Job: to stop a toothed star on a motor shaft when a robot's power fails. A spring drops the pin into the star's path and a solenoid lifts it out.

Heights count from the top of the guide bush, along the pin's axis:
- Guide bush: hardened, bore Ø5, 8 mm long.
- Star: 2 mm thick, from 0.5 to 2.5 mm. Its points end 3 mm short of the pin's axis; its solid middle begins 7 mm or more from it.
- Stroke: 2.5 mm. Lifted, the pin must clear the star.
- Solenoid plunger: Ø5, with an M3 thread 6 mm deep in its end, which stands at 2.5 mm with power off and 5 mm with power on.
- Spring round the plunger: inside Ø5.6, outside Ø6.5, pressing the pin down.
- Side load: 100 N, with impact, which the plunger must not carry.

Six thousand are needed a year.

The star's points stop 3 mm from the axis, so the pin needs a head. At Ø10 it overlaps them by 2 mm and stays at least 2 mm clear of the star's middle. It is 2 mm thick, level with the star when down and 0.5 mm above it when lifted. Its edges are left square, so the points meet a full-height flank and can't ride up.

The stem is Ø4.96 and 8 mm long. It stays 7.5 mm deep in the bush when the pin is down and 5 mm when it is up. The blow lands 1.5 mm above the bush: 100 N × 1.5 mm on a Ø4.96 stem is 13 MPa, so wear and impact decide the material. That is 16MnCr5, turned from bar, with stem and head case-hardened and the stem ground.

An M3 stud with a Ø2.3 relief joins the plunger, which only lifts. The stud stays soft, so that it doesn't turn brittle.

The part in CadQuery (millimetres):

```python
"""Brake pin. Its square-edged head stops the star just above the guide that its stem runs in. The plunger on its stud only lifts it.

z = 0 is the stem's lower end, which lies 7.5 mm below the top of the guide bush when the pin is down and 5 mm below it when lifted.
"""

import cadquery as cq

PILOT_PLAY = 0.04
LEAD_IN = 0.4
PIN_D = 5
PIN_STEM = 8
PIN_HEAD_D = 10
PIN_HEAD_T = 2
PIN_STUD = 4.5
PIN_RELIEF = 1.1


result = (
    cq.Workplane("XY")
    .circle((PIN_D - PILOT_PLAY) / 2)
    .extrude(PIN_STEM)
    .faces("<Z")
    .edges()
    .chamfer(0.5)
    .faces(">Z")
    .workplane()
    .circle(PIN_HEAD_D / 2)
    .extrude(PIN_HEAD_T)
    .faces(">Z")
    .workplane()
    .circle(1.15)
    .extrude(PIN_RELIEF)
    .faces(">Z")
    .workplane()
    .circle(1.5)
    .extrude(PIN_STUD - PIN_RELIEF)
    .faces(">Z")
    .edges()
    .chamfer(LEAD_IN)
)
```
